Fitters set an overhead spring balancer for tools of 15 to 22 kg by turning its spindle. This part has to show the setting in kilograms at a glance, without anyone counting turns.
- Drive: the spindle's tip is a pinion with 10 teeth, module 1.5, 20° pressure angle. It reaches 3.2 mm above the floor of a round recess in the cover, and end play can bring it 0.3 mm further out.
- Pivot: a shoulder screw 15.75 mm above the spindle's axis. Its shoulder is 5.5 mm across and 5 mm long from the floor, its head 8.5 mm across.
- One kilogram is 0.344 turn of the spindle, the whole range 2.41 turns. Seen from the front, the spindle turns anticlockwise as the setting rises. No reading may occur twice.
- It is read against a mark at the top of the recess.
- Room: 58 mm across, centred on the pivot, and 7.5 mm deep.
- Only friction loads it. Damp air, wiped down.
- 4,000 a year.

The spindle makes 2.41 turns over the range, and the dial must make less than one. At 15.75 mm between the axes an ordinary outside gear would have 11 teeth and turn 2.2 times. A ring with inner teeth has 10 + 2 x 15.75 / 1.5 = 31, so the dial turns 2.41 x 10 / 31 = 0.78 turn, or 280°.

That gives 40° a kilogram. Eight ticks, 4 mm long, and an arc are sunk 0.3 mm into the face. The figures still have to be added. A ring with inner teeth turns the same way as its pinion, so they must rise clockwise, with 18 on the tick that is drawn at the top.

I mould it in acetal, which runs on the steel pinion and the screw without oil and comes out with its teeth finished. The teeth stand in a pocket 3.5 mm deep, which clears the pinion's end by 0.3 mm when the dial lies on the floor. The spindle's end play can use that up, but the dial can then give way by 0.3 mm before its hub meets the screw's head. The front and the rim behind the teeth are both about 1.5 mm thick, so the ring cools evenly and stays round.

The hub has a 5.7 mm hole and is 4.7 mm high. The screw can therefore be tightened on its 5 mm shoulder without clamping the dial.

CAD program (build123d, mm):

```python
"""Dial."""

import math
from build123d import *

DIAL_R, DIAL_H, SCALE_R, TICK_L, TICK_STEP = 26.5, 5, 14.5, 4, 40  # a tick a kilogram, true within 0.2 kg at mid stroke
MODULE = 1.5
DIAL_TEETH = 31


def polar(r, angle):
    return r * math.cos(math.radians(angle)), r * math.sin(math.radians(angle))


def level(z):
    return Plane.XY.offset(z)


def outline(corners):
    """A face through corners (x, y) or (x, y, radius)."""
    with BuildSketch() as face:
        Polygon(*[c[:2] for c in corners], align=None)
        for x, y, r in (c for c in corners if len(c) == 3):
            fillet(face.vertices().sort_by_distance((x, y, 0))[0], r)
    return face.sketch


def turned(profile):
    """A solid about z from corners (r, z) or (r, z, radius)."""
    with BuildPart() as solid:
        with BuildSketch(Plane.XZ):
            add(outline(profile))
        revolve()
    return solid.part


def flank(teeth, inner, outer, thinner):
    """Three points (radius, degrees from the tooth's middle) of a 20 degree involute."""
    pitch_r = MODULE * teeth / 2
    base_r = polar(pitch_r, 20)[0]
    involute = lambda r: math.tan(a := math.acos(min(base_r / r, 1))) - a
    half = (math.pi * MODULE / 2 - thinner) / 2 / pitch_r + involute(pitch_r)
    return [(r, math.degrees(half - involute(r))) for r in (inner, (inner + outer) / 2, outer)]


def gear(teeth, points, root):
    """A gear's face with a tooth on +x; each gap ends in an arc that reaches down to root."""
    step = 360 / teeth
    (r0, a0), _, (r1, a1) = points
    with BuildSketch() as face:
        with BuildLine():
            for mid in (k * step for k in range(teeth)):
                for side in (-1, 1):
                    ThreePointArc(*[polar(r, mid + side * a) for r, a in points])
                ThreePointArc(polar(r1, mid - a1), polar(r1, mid), polar(r1, mid + a1))
                ThreePointArc(polar(r0, mid + a0), polar(root, mid + step / 2), polar(r0, mid + step - a0))
        make_face()
    return face.sketch


with BuildPart() as dial:
    add(turned([(0, 0), (DIAL_R + 0.1, 0), (DIAL_R, DIAL_H, 0.4), (7, DIAL_H), (6.7, DIAL_H - 0.3), (0, DIAL_H - 0.3)]))
    with BuildSketch():  # inner teeth round a hub
        add(gear(DIAL_TEETH, flank(DIAL_TEETH, 22.6, 25.1, -0.1), 22.6), rotation=-90)
        Circle(5, mode=Mode.SUBTRACT)
    extrude(amount=DIAL_H - 1.5, mode=Mode.SUBTRACT)
    Hole(2.85)
    with BuildSketch(level(DIAL_H)):  # the scale, 15 to 22 kg clockwise; 18 is at the top (+Y)
        SlotArc(CenterArc((0, 0), SCALE_R, 90 - 4 * TICK_STEP, 7 * TICK_STEP, mode=Mode.PRIVATE), 0.6)
        with PolarLocations(SCALE_R + TICK_L / 2, 8, 90 - 4 * TICK_STEP, 8 * TICK_STEP):
            Rectangle(TICK_L, 0.5)
    extrude(amount=-0.3, mode=Mode.SUBTRACT)

result = dial.part
```
